Two of these plates, one on each side, carry the elbow of a folding lift arm on the end of its lower beam. Measure from the elbow's axis, along the link towards the shoulder.

The beam offers flat pads, 44 mm long and 40 mm high, at 105 and 285 mm. The elbow's steel shaft, 30 mm across, ends flush with the pads' plane. It must not turn in the plates: it passes 27 N m, half to each side, and 84 N of weight hangs on it. The rod that keeps the elbow level also presses it towards the shoulder, with up to 680 N; this rod runs in line with the left plate, which takes nearly all of that. The line through the shaft's two dowel holes stands 127° from the line to the shoulder, turned upwards, so that its gear meshes.

A plastic cover, 400 × 88 mm with 32 mm corners, centred at 156 mm, closes over each plate. It has two hooks, 16 mm wide and 7.5 mm high, at 70 and 310 mm, which enter 25 to 33 mm above the link's axis and then lift 4.7 mm, and screws along its lower edge at 30, 170 and 310 mm, through tabs 10 mm wide that reach in to 41.5 mm below the axis. The rod lies below, and comes within 61 mm of the link's axis at full lift. 300 plates a year.

The plate is flat, so it is laser cut from 6.35 mm 6061; the exact holes are then drilled and reamed in a jig. Bending is no issue: even at the far pad the stress stays below 10 MPa. The joints and the edge threads set the thickness.

At the shaft, two 5 mm dowels on a 20 mm circle carry the torque. Each sees about 675 N from it; the push along the link, some 650 N on the left plate, brings the worse one there to some 940 N, or 30 MPa on the plate's hole. Four M5 screws between them only clamp. At each pad a 6 mm dowel locates the plate and two M6 screws hold it.

The outline is the cover's, drawn in by 0.5 mm, so the cover hides the edge. Two slots, 19 mm wide, let its hooks through and give them room to lift. Three M3 threads in the lower edge take its screws; 6.35 mm leaves 1.7 mm of metal beside each. Shallow notches there make room for the cover's tabs. All cuts suit either side, so left and right are one piece.

The lower edge keeps clear of the rod. An edge 43.5 mm below the link's axis, to suit a cover 88 mm high, would leave 17 mm between them at full lift, and a finger needs 25 mm (ISO 13854). So the edge lies 34.5 mm below the axis, which leaves 26 mm, and the notches and threads lie 9 mm higher with it. The covers' designer is asked to raise their lower edges by 9 mm too, to 35 mm below the axis, and the tabs to 32.5 mm; the plate fits only such covers.

The model, in CadQuery:

```python
"""Lower cheek. The origin is on the shoulder's axis, and the elbow's axis is at x = -510; X runs towards the shoulder, Y up, and Z through the plate."""

import cadquery as cq

PLATE = 6.35
WALL = 2.5
PITCH = {3: 0.5, 4: 0.7, 5: 0.8, 6: 1.0, 8: 1.25, 12: 1.75}
CLEAR = {3: 3.4, 4: 4.5, 5: 5.5, 6: 6.6, 8: 9.0}
DOWEL_SEAT = 5.98
SHAFT_DOWEL_SEAT = 4.98
LINK = 510
LOWER_ANGLE = 37
PADS = (-225, -405)
PAD_SCREW_Y = 12
COVER_MIDDLE, COVER_LENGTH, COVER_HEIGHT, COVER_CORNER, CHEEK_INSET = -354, 400, 79, 32, 0.5
COVER_EDGE = -35  # height of the cover's lower edge, which leaves room for a finger above the rod at full lift
COVER_SCREWS, COVER_TAB = (-200, -340, -480), 10
COVER_HOOKS, HOOK_WIDTH, HOOK_Y, HOOK_STEM, HOOK_LIP = (-200, -440), 16, 30, 3, 4.5
SHAFT_SCREW_CIRCLE = 19
SHAFT_DOWEL_CIRCLE = 20
LOWER_SECTOR_TURN = 90


def tap(body, places, size, depth):
    """Blind threads, with their core holes two pitches deeper."""
    core = round(size - PITCH[size] + 0.01, 1)
    return (
        body.pushPoints(places).circle(size / 2).cutBlind(-depth)
        .pushPoints(places).circle(core / 2).cutBlind(-(depth + 2 * PITCH[size]))
    )


hooks = (
    cq.Workplane("XY")
    .pushPoints([(x, HOOK_Y + (HOOK_STEM - HOOK_LIP) / 2 - 0.2) for x in COVER_HOOKS])
    .box(HOOK_WIDTH + 3, HOOK_STEM + HOOK_LIP + 1.2, PLATE, centered=(True, True, False))
    .edges("|Z").fillet(1)
)

part = (
    cq.Workplane("XY")
    .box(COVER_LENGTH - 2 * CHEEK_INSET, COVER_HEIGHT - 2 * CHEEK_INSET, PLATE, centered=(True, True, False))
    .edges("|Z").fillet(COVER_CORNER - CHEEK_INSET)
    .translate((COVER_MIDDLE, COVER_EDGE + COVER_HEIGHT / 2, 0))
    .cut(hooks)
    .pushPoints([(x, y) for x in PADS for y in (-PAD_SCREW_Y, PAD_SCREW_Y)])
    .circle(CLEAR[6] / 2).cutBlind(PLATE)
    .pushPoints([(x, COVER_EDGE) for x in COVER_SCREWS])
    .rect(COVER_TAB + 1, 2 * WALL).cutBlind(PLATE)
    .pushPoints([(x, 0) for x in PADS])
    .circle(DOWEL_SEAT / 2).cutBlind(PLATE)
)

# The screws of the elbow shaft, and the two dowels that clock the link to its shaft and carry the torque.
shaft_turn = LOWER_SECTOR_TURN + LOWER_ANGLE
part = (
    part.copyWorkplane(cq.Workplane("XY", origin=(-LINK, 0, 0)))
    .polarArray(SHAFT_SCREW_CIRCLE / 2, shaft_turn + 45, 360, 4)
    .circle(CLEAR[5] / 2).cutBlind(PLATE)
    .polarArray(SHAFT_DOWEL_CIRCLE / 2, shaft_turn, 360, 2)
    .circle(SHAFT_DOWEL_SEAT / 2).cutBlind(PLATE)
)

part = part.copyWorkplane(cq.Workplane("XZ", origin=(0, COVER_EDGE + WALL, PLATE / 2)))
result = tap(part, [(x, 0) for x in COVER_SCREWS], 3, 7.5)
```
